A lifting disc rises 75 mm out of a round opening in a robot's cover. Something has to close the gap round it at every height, so that parts and drips stay out.

Datum: the cover's top at the rim of the opening.
- Opening: 587 mm across. Gate marks stand on its rim, inside a diameter of 590 mm.
- Disc: 566 mm across. At the foot of its skirt is a bead 574 mm across, whose upper edge is 37.4 mm below datum with the disc down.
- Below: the floor of a drip gutter, 42.9 mm under datum. The gutter spans 64° of the ring, over the robot's main board.
- Above: with the disc down, its top stands 3 mm above datum, and nothing beside it may be higher.

The disc turns as it rises. There is no load beyond the part's own weight, and no power or fixing on either neighbour. Yearly need: 10,000.

A fixed collar deep enough for 75 mm would run into the gutter. So this is a loose sleeve that hangs in the opening by its head, and the disc takes it along for the second half of the stroke.

The head's inner lip is 569 mm across. The disc passes through it, but the 574 mm bead does not. After 37.4 mm the bead meets the lip and lifts the sleeve another 37.6 mm. The sleeve is 41.5 mm long, so its foot is still 3.9 mm inside the opening at the top, and 1.2 mm clear of the gutter at the bottom, where the sleeve hangs slightly below datum because the cover slopes down toward the seat.

The head is 2.2 mm thick, so it stays below the disc's top. It bears only on its outer edge and is hollowed by 0.8 mm over the gate marks. The bead leaves the hanging sleeve 1.9 mm of play each way, so the seat begins at 594.8 mm across, 2.4 mm outside the marks, and the head is 596 mm across. With a seat just 0.4 mm outside the marks, the head could slide onto them and sit askew.

The sleeve keeps larger parts out, but neither a thin washer on edge nor every drip. While it hangs, a slit of 1.5 mm or more stays open round the disc, and what runs through drips off the bead. The gutter catches that over the main board; under the rest of the ring, whatever mustn't get wet, or be shorted by a washer, needs a cover of its own.

It is moulded in ABS. The wall thins from 2.8 to 1.9 mm downward, which gives draft on both sides.

CAD program (build123d, mm):

```python
"""Sleeve. It hangs by its head in the cover's opening. Half way up, the disc's bead meets the head and draws it out, so that no slot opens under the disc."""

import math
from build123d import *

SLEEVE_HEAD_R, SLEEVE_HEAD_T = (284.5, 298), 2.2  # the black edge round the disc
SLEEVE_SEAT_R, SLEEVE_RELIEF = 297.4, 0.8  # the head bears on its outer edge, and is hollow over the marks of the cover's gates, even with the sleeve pushed to one side
SLEEVE_R, SLEEVE_L = (288.5, 291.3), 41.5


def tan(angle):
    return math.tan(math.radians(angle))


(inside, outside), (lip, head), lean = SLEEVE_R, SLEEVE_HEAD_R, SLEEVE_L * tan(0.6)
with BuildPart() as sleeve:
    with BuildSketch(Plane.XZ):
        Polygon((lip, 0), (inside, 0), (inside + lean, -SLEEVE_L), (outside - lean, -SLEEVE_L), (outside, SLEEVE_RELIEF), (SLEEVE_SEAT_R - 0.5, SLEEVE_RELIEF), (SLEEVE_SEAT_R, 0),
                (head, 0), (head - 0.5, SLEEVE_HEAD_T), (lip - 0.05, SLEEVE_HEAD_T), align=None)
    revolve(axis=Axis.Z)

result = sleeve.part
```
